Cover a motor's encoder against coolant, and carry its signal socket. Distances run rearward from the flat base on which the cover sits, in mm. The base has a rim 59.3 across and 6 high; its 1.5 O-ring lies at 3 in a groove 57.6 across. Four M3 threads stand on a 74 circle, two of them level with the axis. The 56 mm board and its plugs reach 29, and six leads 125 long must be stowed behind them. The socket is a 15-way D-sub, flange 39.2 x 12.5, posts 33.3 apart, facing upward. A sealing cable cover screws down over it with two M3, 53.4 apart. There is room to 80 behind the base. The cover is taken off for service; 20,000 a year.

The cap is a drum with a longer lower half. The drum ends at 34, just behind the plugs. Only the lower half runs on to 60, to hold the socket and stow the leads. Its top is a flat deck 3 above the axis, on which the cable cover seals.

The socket stands in a recess 7.5 deep, below the deck, with its flange under a floor of 1.8. Brass inserts beside it take the cover's screws, since plastic threads would wear with service.

I mould it in PBT-GF30, which stands coolant, with walls of 2.2 and 1 degree of draft. A slide drawn upward forms deck and recess.

At the O-ring the bore is 59.9, which squeezes the cord by 23%. The mouth flares by 0.9 over its first 2 mm to lead the ring in. Four ears take the screws, and two notches in the mouth let a blade lift the cap off its ring.

The model, in build123d:

```python
"""Encoder cap. Z runs forward along the axis and Y up; the face on which the cap sits is at z = -5, so 60 behind it is z = -65."""

import math
from build123d import *

REAR_FACE = -98
CORE_DRAFT = 2
METRIC = {2.5: (0.45, 2.05, 2.9), 3: (0.5, 2.5, 3.4), 4: (0.7, 3.3, 4.5), 5: (0.8, 4.2, 5.5), 8: (1.25, 6.8, 9)}
SEAT_H = 1
ENCODER_SEAT = REAR_FACE - SEAT_H
BASE_T = 5
BASE_PCD = 74
CAP_D, CAP_DRAFT, CAP_WALL = 64.4, 1, 2.2
DRUM_END, CAP_END, DECK = -138 - ENCODER_SEAT, -164 - ENCODER_SEAT, 3
BELLY, BELLY_STEP = -20, 5  # below this height the cap ends so much sooner
RECESS_W, RECESS_L, RECESS_DEPTH, RECESS_FLOOR = 41, 16, 7.5, 1.8
RECESS_AT = CAP_END + CAP_WALL + RECESS_L / 2
INSERT_SPAN, INSERT_FLANGE_D = 53.4, 6
INSERT_D, INSERT_L, INSERT_FLANGE_T = 4.6, 5.5, 0.6
EAR_W, EAR_T, CAP_M, SHELF_POCKET_D, SHELF_POCKET_L = 10, 3, 3, 5.6, 6
PRY_W, PRY_DEPTH, PRY_ANGLE = 6, 1.2, 22.5  # two notches in the mouth take a blade
MOUTH_FLARE, MOUTH_L = 0.9, 2  # lead-in for the O-ring, which runs on under those notches
DSUB_SPAN = 33.3
DSUB_SHELL = (24.7, 7.9, 6)
DSUB_AT = DECK - RECESS_DEPTH - RECESS_FLOOR


def tan(degrees):
    return math.tan(math.radians(degrees))


def outline(corners, plane=Plane.XY):
    """A sketch through (x, y) corners; a third number rounds that corner."""
    if sum(a[0] * b[1] - a[1] * b[0] for a, b in zip(corners, corners[1:] + corners[:1])) < 0:
        corners = corners[::-1]
    with BuildSketch(plane) as sketch:
        Polygon(*[corner[:2] for corner in corners], align=None)
        for x, y, radius in (corner for corner in corners if len(corner) == 3):
            fillet(sketch.vertices().sort_by_distance((x, y, 0))[0], radius)
    return sketch.sketch


def section(corners):
    """Half of a round piece's section, in (radius, height) corners."""
    return outline(corners, Plane.XZ)


def core_pin(diameter, depth):
    """A cored hole, from z = 0 down."""
    with BuildPart() as pin:
        Cone(diameter / 2 - depth * tan(CORE_DRAFT), diameter / 2, depth, align=DOWN)
        fillet(pin.edges().group_by(Axis.Z)[0], 0.6)
    return pin.part


DOWN = (Align.CENTER, Align.CENTER, Align.MAX)
BACK = Rot(Y=180)


def cap_radius(z):
    return CAP_D / 2 + (z + BASE_T) * tan(CAP_DRAFT)


def deck_plane(height):
    return Plane((0, height, RECESS_AT), x_dir=(1, 0, 0), z_dir=(0, 1, 0))


def belly_step(wall=0):
    """What is set back under the cap's rear end, seen from outside, or from inside a wall."""
    top, end = BELLY + wall, CAP_END + BELLY_STEP + wall
    with BuildPart() as step:
        extrude(outline([(top + 0.1, CAP_END - 1), (top - 0.1, end, 1), (-CAP_D, end), (-CAP_D, CAP_END - 1)], Plane.YZ), CAP_D, both=True)
    return step.part


def cap_room():
    """What the mould's core leaves hollow."""
    end, mouth, under = CAP_END + CAP_WALL, -BASE_T, DSUB_AT - RECESS_L / 2 * tan(0.5) + 0.01
    with BuildPart() as room:
        revolve(section([(0, mouth), (cap_radius(mouth) - CAP_WALL + MOUTH_FLARE, mouth), (cap_radius(mouth - MOUTH_L) - CAP_WALL, mouth - MOUTH_L),
                         (cap_radius(end) - CAP_WALL, end, 1), (0, end)]), Axis.Z)
        extrude(outline([(DECK - CAP_WALL - 0.2, CAP_END), (DECK - CAP_WALL + 0.1, DRUM_END + CAP_WALL, 1), (CAP_D, DRUM_END + CAP_WALL), (CAP_D, CAP_END)], Plane.YZ),
                CAP_D, both=True, mode=Mode.SUBTRACT)
        add(belly_step(CAP_WALL), mode=Mode.SUBTRACT)
        # the recess's housing, and the shelf that takes the inserts
        for width, reach in ((RECESS_W + 2 * CAP_WALL, RECESS_L + CAP_WALL), (2 * CAP_D, RECESS_L / 2 + INSERT_D / 2 + 1.8)):
            with BuildSketch(Plane.XY.offset(end)), Locations((0, under)):
                Rectangle(width, 2 * RECESS_DEPTH, align=(Align.CENTER, Align.MIN))
            extrude(amount=reach, taper=0.5, mode=Mode.SUBTRACT)
        with BuildSketch(Plane.XY.offset(mouth)):
            Rectangle(CAP_D + 3, PRY_W, rotation=PRY_ANGLE)
        extrude(amount=-PRY_DEPTH, taper=10)
    return room.part


def cap_slide_cores():
    """Recess, socket window and holes, which a slide draws upward."""
    with BuildPart() as cores:
        with BuildSketch(deck_plane(DECK)):
            RectangleRounded(RECESS_W, RECESS_L, 0.8)
        extrude(amount=-RECESS_DEPTH, taper=CAP_DRAFT)
        with BuildSketch(deck_plane(DECK - RECESS_DEPTH)):
            add(dsub_outline(DSUB_SHELL[0] + 2, DSUB_SHELL[1] + 2))
            with GridLocations(DSUB_SPAN, 0, 2, 1):
                Circle(METRIC[CAP_M][2] / 2)
        extrude(amount=-RECESS_FLOOR - 0.3)
        with Locations(deck_plane(DECK)), GridLocations(INSERT_SPAN, 0, 2, 1):
            Cylinder(INSERT_FLANGE_D / 2, INSERT_FLANGE_T, align=DOWN)
            Cone(INSERT_D / 2 - 0.2, INSERT_D / 2 - 0.1, INSERT_L + 1.5, align=DOWN)
    return cores.part


def dsub_outline(width, height):
    """The D: its sides lean by 10 degrees."""
    return outline([(side * (width / 2 + way * height / 2 * tan(10) - 0.3), way * height / 2, height / 3) for side, way in ((1, -1), (1, 1), (-1, 1), (-1, -1))])


mouth = -BASE_T
with BuildPart() as cap:
    revolve(section([(0, mouth), (cap_radius(mouth), mouth), (cap_radius(CAP_END), CAP_END, 1), (0, CAP_END)]), Axis.Z)
    with Locations((0, DECK, DRUM_END)):
        Box(2 * CAP_D, CAP_D, CAP_D, align=(Align.CENTER, Align.MIN, Align.MAX), mode=Mode.SUBTRACT)
    fillet(cap.edges().filter_by(GeomType.CIRCLE).filter_by_position(Axis.Z, DRUM_END - 0.1, DRUM_END + 0.1), 1)
    add(belly_step(), mode=Mode.SUBTRACT)
    # four ears for the screws
    with BuildSketch(Plane.XY.offset(mouth)):
        with PolarLocations(BASE_PCD / 2 - EAR_W / 2, 4):
            RectangleRounded(2 * EAR_W - 1, EAR_W, 3.5)
    extrude(amount=-EAR_T, taper=2)
    with PolarLocations(BASE_PCD / 2, 4):
        Hole(METRIC[CAP_M][2] / 2)
    add(cap_room(), mode=Mode.SUBTRACT)
    add(cap_slide_cores(), mode=Mode.SUBTRACT)
    # pockets that core the shelf out behind the inserts
    with Locations(Pos(0, (DECK + DSUB_AT) / 2, CAP_END) * BACK), GridLocations(INSERT_SPAN - 2, 0, 2, 1):
        add(core_pin(SHELF_POCKET_D, SHELF_POCKET_L), mode=Mode.SUBTRACT)

result = cap.part
```
